The fingers pull this handle of a pair of pruning shears, and it drives the cutting blade. Positions are from the pivot axis in the shear plane, with y toward the jaws and the blade on the -z side.

- Blade: 3 mm thick, z -3 to 0, with a countersunk 8 mm hole at (-11.3, -11.3).
- Pivot: a pressed bush, 10.04 mm outside, with a 15 x 1 mm flange whose inner face sits at z -5.08. A bolt head, 14 x 2.4 mm, lies on the flange and must not stand beyond z -8.5.
- Return spring: 11 mm across, at (-12.5, -48), pushing along -x.
- Rubber stop, square to the shoulder below: 3.5 mm stem, 3.5 mm long, centred at (-1.7, -29.8, -4.4).
- Opposite arm's shoulder: (1.1, -32) to (-1.5, -14.6); it ends closing after 2 degrees.
- Thumb lock's nose: 3.5 mm wide, at (10.3, -6), z -6.5 to -3.7. It slides in 16 degrees off y toward -x, and only when the jaws are shut.
- A soft finger grip is added.
- Load: 300 N, 95 mm from the pivot.
- Quantity: 100,000 a year.

The blade has to follow the handle without play. The bush and one stud, 16 mm apart, share that task. At 300 N the stud carries 300 x 95/16 = 1,781 N, or 35 MPa over its 8 mm section. It is cast on, 7.8 mm thick, and riveted into the blade's countersink.

The arm is die cast in aluminium A380, since the stud, spring peg, pockets and stop then cost no extra pieces. The pockets and peg face inward and come out on one slide. The arm is 17 mm thick at the handle. Its head is cut down to z -3 for the blade and recessed 3.4 mm at the back, so the bolt head lies flush.

A notch in the head's rim, 4.5 mm wide, admits the lock's nose only near the shut position. The rim itself bars the nose at wider angles. The bush's seat and the rubber stop's 3.2 mm hole are machined after casting. A grooved rib and a pierced tang hold the finger grip.

The model, in CadQuery:

```python
"""Blade arm."""

import cadquery as cq
from math import cos, radians, sin, tan

HALF = 8.5  # faces of the arms
STEEL = 3  # blade below, hook above
RELIEF = 0.3  # each arm clears the other's steel
TANG_HALF = 3.5
BREAK = 0.7
DRAFT, CORE_DRAFT, WALL = 2, 4, 3
KEY_D = 3
GROOVE_W = 1.2
GROOVE_FLOOR = 2.3
OVERTRAVEL = 2
HEAD_H = 2.4
END_PLAY = 0.02
SLEEVE_SEAT = 10
FLANGE_D = 15
FLANGE_T = 1
SLEEVE_MOUTH = 10.8
REAR_RIM = 14
HEAD_SEAT = -HALF + HEAD_H + END_PLAY + FLANGE_T
BLADE_STUDS, BLADE_STUD_D = [(-11.3, -11.3)], 8
COUNTERSINK, SEAT_PLAY = 0.7, 0.35
LOCK = cq.Location((14, -13.5, 0), (0, 0, 1), 16)
UP = cq.Vector(0, 0, 1)
DOWN = (0, 0, -1)
TRAVEL = 5
NOSE_AT, NOSE_W, NOSE_PLAY = (-1.5, 8.2), 3.5, 0.5  # on the rear cheek; the blade arm's rim bars it until the jaws are shut
SPRING_Y = -48
SPRING_LEFT = -12.5
SPRING = cq.Location(cq.Plane((SPRING_LEFT, SPRING_Y, 0), (0, 1, 0), (1, 0, 0)))
POCKET_HALF, BOSS_D, PEG_D, PEG_L, PEG_CORE = 5.3, 8, 6.6, 5, 3.4  # the spring's end turns wedge on the pegs
BLADE_POCKETS = [((-17.5, -38.5), (-14.5, -54.5)), ((-16.5, -58), (-19, -76)), ((-19.5, -79), (-18.5, -94))]
BUMPER = cq.Location((-1.7, -29.8, -4.4), (0, 0, 1), -81.5)
STEM_L = 3.5
STEM_HOLE = 3.2


def polar(radius, angle):
    return radius * cos(radians(angle)), radius * sin(radians(angle))


def outside(points, gap):
    """The run that lies gap outside this one."""
    spots = [cq.Vector(*p[:2]) for p in points]
    ways = [(b - a).normalized() for a, b in zip(spots[:1] + spots, spots[1:] + spots[-1:])]
    return [(p.x + w.y * gap, p.y - w.x * gap) for p, w in zip(spots, ways)]


def corners(*points):
    return [[p] for p in points]


CLOSED_STOP = [(0, -32), (-2, -14.5)]
BUMPER_SEAT = [(-1, -33.5), (-2.1, -26.2), (-0.7, -25.8)]  # a step back from the stop
BLADE_SEAM = [(-26, -29), (-21, -38.5), (-19, -52), (-21, -67.5), (-22, -80), (-20.5, -96)]
BLADE_ARM = [
    [(-21.5, -8.5), (-22, -15, 2), (-23.5, -22, 2)],  # neck
    BLADE_SEAM[:-1], [BLADE_SEAM[-1], (-20, -97.5)], [(-18.5, -98)],
    [(-14, -98.5), (-12, -83), (-10.5, -65)], [(-10, -50), (-9.7, -48)], *corners((-9, -46.5), *BUMPER_SEAT, CLOSED_STOP[1]),  # inner side
    [polar(REAR_RIM, a) for a in range(-90, 150, 30)], [polar(REAR_RIM, 150), (-18.5, -1.5)]]  # head
SHOULDER = [[(-26, -14.2), (-20, -16.5, 1), (-11, -24, 1.2)], *corners((0.5, -34), (20, -34), (20, 20), (-26, 20))]
BLADE_GATE = [(-26, -34), (-26, -40)]  # a land on the rib
BLADE_RIB = [*corners((-23, -32), BLADE_GATE[0]), [BLADE_GATE[1], (-22.7, -47), (-22, -56), (-24.5, -79), (-23, -100), (-21.7, -110)],
             *corners((-21.7, -120), (-16.7, -120, 0.3), (-13.8, -99, 0.3), (-16, -95), (-16, -40))]  # bare along the tang's inner side
BLADE_GROOVE = [outside(BLADE_SEAM, GROOVE_W)[1:-1], *corners(outside(BLADE_SEAM, GROOVE_W)[-1], (-15, -94), (-15, -36))]
BLADE_KEYS = [(-18.7, -103)]
BLADE_NECK_CORE = [(-19.5, -21.5), (-21, -29), (-18, -35), (-5, -35)]
BLADE_TAIL = [(-16.5, -2.5), (-19.5, -11), (-17.5, -17.3), (-11, -22), (-4, -21.5)]
BLADE_SEAT = [outside(BLADE_TAIL, SEAT_PLAY)[:-1], *corners(outside(BLADE_TAIL, SEAT_PLAY)[-1], (18, -21), (18, 18), (-24, 18), (-24, -3))]


def contour(runs, z=0, inset=0, share=0, width=BREAK):
    """The outline at height z, drawn in by inset and by a share of each point's chamfer."""
    ring = [p for run in runs for p in run]
    flat, moved, edges = [cq.Vector(*p[:2], z) for p in ring], [], []
    for given, a, p, b in zip(ring, flat[-1:] + flat, flat, flat[1:] + flat):
        m, n = (p - a).normalized(), (b - p).normalized()
        moved.append(p + UP.cross(m + n) * ((inset + share * (*given, width)[2]) / (1 + m.dot(n))))
    start = 0
    for run in runs:
        end = start + len(run)
        plan, points = [(row + row[:1])[start:end + 1] for row in (flat, moved)]
        chords = [0]
        for a, b in zip(plan, plan[1:]):
            chords.append(chords[-1] + (b - a).Length)
        edges.append(cq.Edge.makeSpline(points, parameters=chords) if len(run) > 1 else cq.Edge.makeLine(*points))
        start = end
    return cq.Wire.assembleEdges(edges)


def lean(height, angle=DRAFT):
    return abs(height) * tan(radians(angle))


def casting(runs, half):
    """A body drafted both ways from the middle plane, with chamfered edges."""
    levels = [(-half, 1), (BREAK - half, 0), (0, 0), (half - BREAK, 0), (half, 1)]
    return cq.Solid.makeLoft([contour(runs, z, lean(z), share) for z, share in levels], True)


def recess(runs, floor, way, chamfered=False):
    """The drafted room from a floor out through the front (way 1) or the back (way -1)."""
    levels = [(floor, 0), (way * (HALF - BREAK), 0), (way * (HALF + BREAK), -2)] if chamfered else [(floor, 0), (way * (HALF + 1), 0)]
    return cq.Solid.makeLoft([contour(runs, z, -lean(z - floor), share) for z, share in levels], True)


def stud(diameter, start, end, draft=CORE_DRAFT):
    """A drafted pin along z that has this diameter at start and narrows toward end."""
    tip = diameter / 2 - lean(end - start, draft)
    return cq.Solid.makeCone(diameter / 2, tip, abs(end - start), cq.Vector(0, 0, start), cq.Vector(0, 0, end - start))


def rivet(diameter):
    """A stud that fills its countersunk hole and ends under the shear face."""
    radius = diameter / 2
    return (
        cq.Workplane("XZ")
        .polyline([(0, -RELIEF), (radius + COUNTERSINK - RELIEF, -RELIEF), (radius, -COUNTERSINK), (radius, -STEEL), (0, -STEEL)])
        .close()
        .revolve(360, (0, 0, 0), (0, 1, 0))
    )


def rounded_core(points, radius, height, draft):
    """A core with rounded corners that widens from z = 0 to this height."""
    ends = []
    for z in (0, height):
        ring = contour(corners(*points), z, -lean(z, draft))
        ends.append(ring.fillet2D(radius + lean(z, draft), ring.Vertices()))
    return cq.Solid.makeLoft(ends, True)


def pocket(start, end):
    """A pocket in a handle's inner side, drafted along x."""
    deepest = min(start[0], end[0]) - 0.5
    x, y = (start[1] - end[1]) / 2, POCKET_HALF
    core = rounded_core([(-x, -y), (x, -y), (x, y), (-x, y)], 2, 16, CORE_DRAFT)
    core = core.moved(cq.Location(cq.Plane((deepest, (start[1] + end[1]) / 2, 0), (0, 1, 0), (1, 0, 0))))
    floor = cq.Plane((start[0], start[1], 0), (0, 0, 1), (start[1] - end[1], end[0] - start[0], 0))
    return cq.Workplane(floor).rect(60, 60).extrude(30).intersect(core).faces("<X").edges().fillet(0.8)


def peg_core():
    """The hole that keeps peg and boss to an even wall."""
    return stud(PEG_CORE, PEG_L + 0.5, -3.5, 3).moved(SPRING)


def handle_cores(pockets):
    """A handle's pockets, less the boss for the spring."""
    depth = SPRING_LEFT - (pockets[0][0][0] - 1)
    boss = stud(BOSS_D + 2 * lean(depth, 3), -depth, 0, 3).moved(SPRING)
    cores = (
        pocket(*pockets[0])
        .cut(boss)
        .edges("%ELLIPSE")
        .filter(lambda e: e.Length() > 2 * BOSS_D)
        .fillet(0.5)
        .union(peg_core())
    )
    for ends in pockets[1:]:
        cores = cores.union(pocket(*ends))
    return cores


def spring_peg():
    peg = stud(PEG_D, 0, PEG_L, DRAFT).moved(SPRING)
    return cq.Workplane(obj=peg).faces(">X").edges().fillet(0.7).cut(peg_core())


def neck_core(points):
    """A pocket in the back of an arm's neck, down to an even wall."""
    core = rounded_core(points, 1.2, -2 * HALF, 3).moved(cq.Location((0, 0, HALF - WALL)))
    return cq.Workplane(obj=core).faces(">Z").edges().fillet(0.8)


# the grooved rib and pierced tang that key the grip
arm = cq.Workplane(obj=casting(BLADE_RIB, TANG_HALF))
for way in (1, -1):
    arm = arm.cut(recess(BLADE_GROOVE, way * GROOVE_FLOOR, way))
    for x, y in BLADE_KEYS:
        arm = arm.cut(stud(KEY_D, way * (TANG_HALF + 0.1), 0).moved(cq.Location((x, y, 0))))

# the body and its recesses
arm = (
    arm.union(casting(BLADE_ARM, HALF))
    .cut(recess(SHOULDER, -RELIEF, 1, chamfered=True))
    .cut(recess(BLADE_SEAT, -STEEL, 1))
    .cut(handle_cores(BLADE_POCKETS))
    .cut(neck_core(BLADE_NECK_CORE))
    .union(spring_peg())
)
for x, y in BLADE_STUDS:
    arm = arm.union(rivet(BLADE_STUD_D).translate((x, y, 0)))

# sinks the sleeve's flange and the bolt's head
sink_r, sink_h = FLANGE_D / 2 + 0.3, HALF + HEAD_SEAT
arm = arm.cut(cq.Solid.makeCone(sink_r, sink_r + lean(sink_h, CORE_DRAFT), sink_h, cq.Vector(0, 0, HEAD_SEAT), cq.Vector(*DOWN)))

# notch for the lock's nose
nose = cq.Location((0, 0, 0), (0, 0, 1), -OVERTRAVEL / 2) * LOCK * cq.Location((NOSE_AT[0], NOSE_AT[1] - TRAVEL, -STEEL))
notch_w, spread = NOSE_W + 2 * NOSE_PLAY, 2 * lean(HALF)
notch = (
    cq.Workplane(cq.Plane(nose))
    .slot2D(2 * TRAVEL + notch_w, notch_w, 90)
    .workplane(offset=-HALF)
    .slot2D(2 * TRAVEL + notch_w + spread, notch_w + spread, 90)
    .loft(ruled=True)
)
arm = arm.cut(notch)

# for the sleeve and the bumper
arm = (
    arm.copyWorkplane(cq.Workplane(cq.Plane((0, 0, HEAD_SEAT), (1, 0, 0), DOWN)))
    .pushPoints([(0, 0)])
    .cskHole(SLEEVE_SEAT, SLEEVE_MOUTH, 90)
)
drill, depth = STEM_HOLE / 2, STEM_L + 0.5
stem_hole = (
    cq.Workplane(cq.Plane(BUMPER))
    .polyline([(0, 1), (drill, 1), (drill, -depth), (0, -depth - lean(drill, 31))])
    .close()
    .revolve(360, (0, 0, 0), (0, 1, 0))
)

result = arm.cut(stem_hole)
```
